A light antenna mast, a 25 mm square slotted aluminium profile, stands upright behind the sheet rear wall of a rover's equipment box. Two of these blocks carry it, 115 mm apart in height, with the mast's top 662 mm above the upper one. The wall has 20 mm of foam on it, and the hem of a cloth cover reaches 28 mm out from the wall and must pass in front of the mast. M5 screws, 28 mm apart one above the other, come through an upright aluminium bar inside the wall, 20 mm wide and 15 mm thick, and through the wall into nuts in the mast's slot. The bar takes the mast's load to the wall's stiff edges. A 50 N push at the top, from any side, has to be borne in the cold; six blocks are needed a year.

The push works on a long lever: 50 × (662 + 115) / 115 = 338 N at the upper block.

The cover's hem sets the depth. With 30 mm between wall and mast, the hem passes with 2 mm to spare, and the block also bridges the foam so that the screws clamp metal on metal.

For a sideways push the mast must not turn about its screws. A groove 25.3 mm wide and 4 mm deep holds it between two lips, each 3.85 mm thick. The block is 50 mm high and 33 mm wide, which gives it a broad foot on the thin wall.

Two 5.5 mm holes go right through, 28 mm apart, so one pair of screws holds wall, block and mast together. The block is milled from 6061 bar. The groove's flanks are finished one at a time to get the fit, and the small part is then tumbled.

CAD program (FreeCAD, mm):

```python
"""Mast block. Stands the mast off the rear wall, through the foam.
Drawn with its foot on the wall at z = 0; z points out to the mast, and x up along it"""

import FreeCAD as App
import Part
from FreeCAD import Vector

CLEAR = {3: 3.4, 4: 4.5, 5: 5.5, 6: 6.6, 8: 9}  # clearance holes
MAST = 25
MAST_BLOCK_W = 33
MAST_BLOCK_H = 50
MAST_BLOCK_T = 30
MAST_BLOCK_LIP = 4
MAST_SCREW_SPAN = 28
MAST_GROOVE = MAST + 0.3

block = Part.makeBox(MAST_BLOCK_H, MAST_BLOCK_W, MAST_BLOCK_T + MAST_BLOCK_LIP,
                     Vector(-MAST_BLOCK_H / 2, -MAST_BLOCK_W / 2, 0))
groove = Part.makeBox(MAST_BLOCK_H, MAST_GROOVE, MAST_BLOCK_LIP,
                      Vector(-MAST_BLOCK_H / 2, -MAST_GROOVE / 2, MAST_BLOCK_T))
holes = [Part.makeCylinder(CLEAR[5] / 2, MAST_BLOCK_T + MAST_BLOCK_LIP, Vector(x, 0, 0))
         for x in (-MAST_SCREW_SPAN / 2, MAST_SCREW_SPAN / 2)]
block = block.cut(groove).cut(holes)

result = block.removeSplitter()
Part.show(result)
```
